A gas manifold divides one supply among four outlets. This part takes half of the flow and divides it equally between two.

The datum is the point where the supplying tube's axis meets this part's middle; x points along that tube, z up.

- The supplying tube, 6.35 mm outside and 4.55 mm bore, arrives from +x.
- The two outlets are coupling stubs, 6.35 mm outside and 4.6 mm bore, pointing up at y = ±49.2 with their ends at z = -36.3.
- The outlets must line up with fixed tubes within 0.5 mm.
- Clear bore should not fall below 4.3 mm.
- A hose elsewhere on the manifold presses down on the middle with about 7 N.
- Nitrogen with moist HF, 0.35 bar, 15 to 60 °C.
- 80 a year.

An inverted U from one length of tube gives two equal paths with no joints between inlet and outlets. The tube is 316L, 6.35 x 0.9 mm, matching the stubs for butt welding.

Both bends have a 14.3 mm radius, 2.25 times the diameter, so one bending tool makes both. They leave 22 mm of straight leg and 69.8 mm across the middle, enough for the bender's clamp and for the joints.

The gas enters through a 4.5 mm port drilled in one side at mid-length. It nearly matches the 4.55 mm tube bore and leaves metal around it for the weld.

The 7 N load bends the 98.4 mm span by 7 x 98.4 / 4 = 172 N mm. On a section modulus of 18.5 mm³ that is about 9 MPa in the plain tube. Alignment matters more than strength, so the legs are held in a jig while the manifold is welded.

The model, in OpenSCAD:

```openscad
// Branch.

$fn = 96;

TUBE_D = 6.35;
TUBE_WALL = 0.9;
BEND_R = 14.3;
TUBE_BORE = TUBE_D - 2 * TUBE_WALL;
TUBE_Y = 49.2;
HEADER_Z = 304;
PORT_D = 4.5;
NUT_Z = 233.5;
NUT_FLOOR = 2.5;
BODY_L = 28.5;
FLANGE_L = 3;
TAKE_UP = 0.2;  // a gap inside the coupling below each outlet; here it only helps to set LEG_L
BODY_Z = NUT_Z + NUT_FLOOR + FLANGE_L + TAKE_UP;
LEG_L = HEADER_Z - BODY_Z - BODY_L;
eps = 0.01;

// Solid rod along the tube's path; the legs run past their ends by extra.
module bent_rod(d, extra = 0) {
    rotate([90, 0, 0])
        cylinder(d = d, h = 2 * (TUBE_Y - BEND_R + eps), center = true);
    for (side = [0, 1])
        mirror([0, side, 0]) {
            translate([0, TUBE_Y - BEND_R, -BEND_R])
                rotate([90, 0, 90])
                    rotate_extrude(angle = 90)
                        translate([BEND_R, 0])
                            circle(d = d);
            translate([0, TUBE_Y, -LEG_L - extra])
                cylinder(d = d, h = LEG_L - BEND_R + extra + eps);
        }
}

module branch() {
    difference() {
        bent_rod(TUBE_D);
        bent_rod(TUBE_BORE, extra = 1);
        // port, through one wall only
        rotate([0, 90, 0])
            cylinder(d = PORT_D, h = TUBE_D);
    }
}

branch();
```
